Nine small pads support the back of a 5.9 kg glass telescope mirror, which simply rests on them. Each carries about 6.4 N when the tube is upright. As the tube tilts, the glass shifts slightly across the pads and must not be scratched or gripped. A pad is mounted in a 6 mm hole in a 5 mm aluminium plate, its centre 11 mm from the plate's edge, and nothing may project below the plate. Two fittings come up through the plate, and the glass has to stay clear of them. The tip of the plate's adjusting screw always stands 2.5 mm above its upper face. A 4 mm steel guide pin, fixed in the bar below, stands 1 mm above that face as drawn, with the plate 10 mm above the bar, and up to 11 mm if the plate is lowered right on to the bar. The pads must stay in place when the mirror is lifted out. Ninety are needed each year, in damp air between -10 and 30 °C.

Acetal is softer than glass, slides on it without grease and takes up little water, so each pad is one turned acetal piece: a flat head with a peg.

The head is 5 mm high, which keeps the glass 2.5 mm above the screw's tip and, as drawn, 4 mm above the guide pin. The head alone does not cover the whole adjustment: once the plate was lowered 4 mm the pin would touch the glass, and on the bar it would stand 6 mm too high. So I ask the designer of the cell bars for a sleeve on each guide pin, 7 mm long and 10 mm across with a 4.2 mm bore, between bar and plate. It stops the lowering at 3 mm and leaves 1 mm under the glass. The head is 14 mm across, well inside the 11 mm margin of the plate, and spreads 6.4 N over 154 mm², about 0.04 N/mm². The plate beneath does the levelling, so the top can stay plain and flat.

The peg is 6.06 mm in a 6 mm hole, a light press that holds when the mirror is lifted away, with no glue or screw head near the glass. Its end tapers to about 5.5 mm, so it starts easily by hand. At 4.5 mm long it stops 0.5 mm short of the plate's underside.

The model, in CadQuery:

```python
"""Mirror pad."""

import cadquery as cq

PAD_D = 14
PAD_T = 5
PAD_PEG = 6
TRIANGLE_T = 5


def make_mirror_pad():
    """Its peg is knurled, but drawn plain."""
    peg = PAD_PEG / 2 + 0.03
    return (
        cq.Workplane("XZ")
        .polyline(
            [
                (0, 0.5 - TRIANGLE_T),
                (peg - 0.3, 0.5 - TRIANGLE_T),
                (peg, 1.2 - TRIANGLE_T),
                (peg, 0),
                (PAD_D / 2, 0),
                (PAD_D / 2, PAD_T),
                (0, PAD_T),
            ]
        )
        .close()
        .revolve(360, (0, 0, 0), (0, 1, 0))
    )


result = make_mirror_pad()
```
